This shaft takes torque from the last gear of a small gearbox to a robot's wheel, which overhangs. Datum: the gearbox's mounting face on the shaft's own axis, z outward.

Two flanged bushes carry it: 6 mm bore from z = −4 to 6, and 3 mm bore from −21.8 to −17.8, with their flanges facing each other. The last gear has a 6.5 mm bore and is 4 mm wide, from −8.75 to −4.75. A 0.5 mm shim lies between it and the front flange. Another gear passes 4.2 mm from the axis between z = −12.6 and −9.6; the motor's pinion passes at 3.8 mm between −17.6 and −13.1.

Outside, wheel hubs expect a 6 mm D-shaft: 5.4 mm over a 12 mm long flat, ending at z = 22. Loads: 0.2 N m, 55 N upward at z = 28, and a 50 N inward knock at 26 mm radius. Make 4,000 a year.

Bending is worst where the shaft leaves the front bush. The wheel's load gives 55 × 22 = 1,210 N mm there, the knock 50 × 26 = 1,300 N mm. That is 63 MPa in the 5.96 mm journal and about 70 MPa at the flat, so free-cutting stainless 303 is strong enough, and the bare end won't rust.

I turn it from bar in two clampings. The gear is pressed on a 6.55 mm knurl, up to a collar of 7.5 mm. When the wheel is pulled outward, the collar pushes gear and shim against the front flange, so the press fit isn't loaded. The collar clears the passing gear by 0.45 mm.

Behind it a 5 mm neck passes the motor's pinion by 1.3 mm. It ends in a shoulder that takes inward thrust on the rear flange, and a 2.96 mm tail runs in that bush. Each end has 0.25 mm of play. The flat is milled last.

The part in CadQuery (millimetres):

```python
"""Output shaft."""

import cadquery as cq

GEARBOX_L = 22
FRONT_T = 3
BASE_T = 3.2
BUSH_FLANGE_T = 1
SHIM_T = 0.5
END_PLAY = 0.25  # of the output shaft at each flange; the parts between them scatter by 0.4 in all
OUTPUT_W = 4
OUTPUT_Z = -FRONT_T - BUSH_FLANGE_T - END_PLAY - SHIM_T - OUTPUT_W
SHAFT_D, SHAFT_END, FLAT_L, OVER_FLAT = 6, 22, 12, 5.4  # 6 mm D shaft
JOURNAL_PLAY = 0.04
GEAR_BORE, GEAR_PRESS = 6.5, 0.05
COLLAR_D, COLLAR_L, NECK_D, TAIL_D = 7.5, 1.5, 5, 3
TAIL_Z, TAIL_L = BASE_T - GEARBOX_L + BUSH_FLANGE_T + END_PLAY, 3.5


def turned(points):
    """The solid whose half section has these corners (radius, z)."""
    return cq.Workplane("XZ").polyline(points).close().revolve(360, (0, 0, 0), (0, 1, 0))


def shaft_profile():
    """The output shaft's outline (radius, z) from its tail to its tip."""
    tail, journal, knurl = (TAIL_D - JOURNAL_PLAY) / 2, (SHAFT_D - JOURNAL_PLAY) / 2, (GEAR_BORE + GEAR_PRESS) / 2
    seat_end, collar_end = OUTPUT_Z + OUTPUT_W, OUTPUT_Z - COLLAR_L
    return [(tail - 0.3, TAIL_Z - TAIL_L), (tail, TAIL_Z - TAIL_L + 0.3), (tail, TAIL_Z), (NECK_D / 2, TAIL_Z), (NECK_D / 2, collar_end), (COLLAR_D / 2, collar_end),
            (COLLAR_D / 2, OUTPUT_Z), (knurl, OUTPUT_Z), (knurl, seat_end - 0.6), (journal, seat_end - 0.1), (journal, SHAFT_END - 0.5), (journal - 0.5, SHAFT_END)]


shaft = turned([(0, TAIL_Z - TAIL_L), *shaft_profile(), (0, SHAFT_END)])
flat = (
    cq.Workplane("XY", origin=(OVER_FLAT - SHAFT_D / 2, 0, SHAFT_END - FLAT_L))
    .box(SHAFT_D, SHAFT_D, FLAT_L, centered=(False, True, False))
)

result = shaft.cut(flat)
```
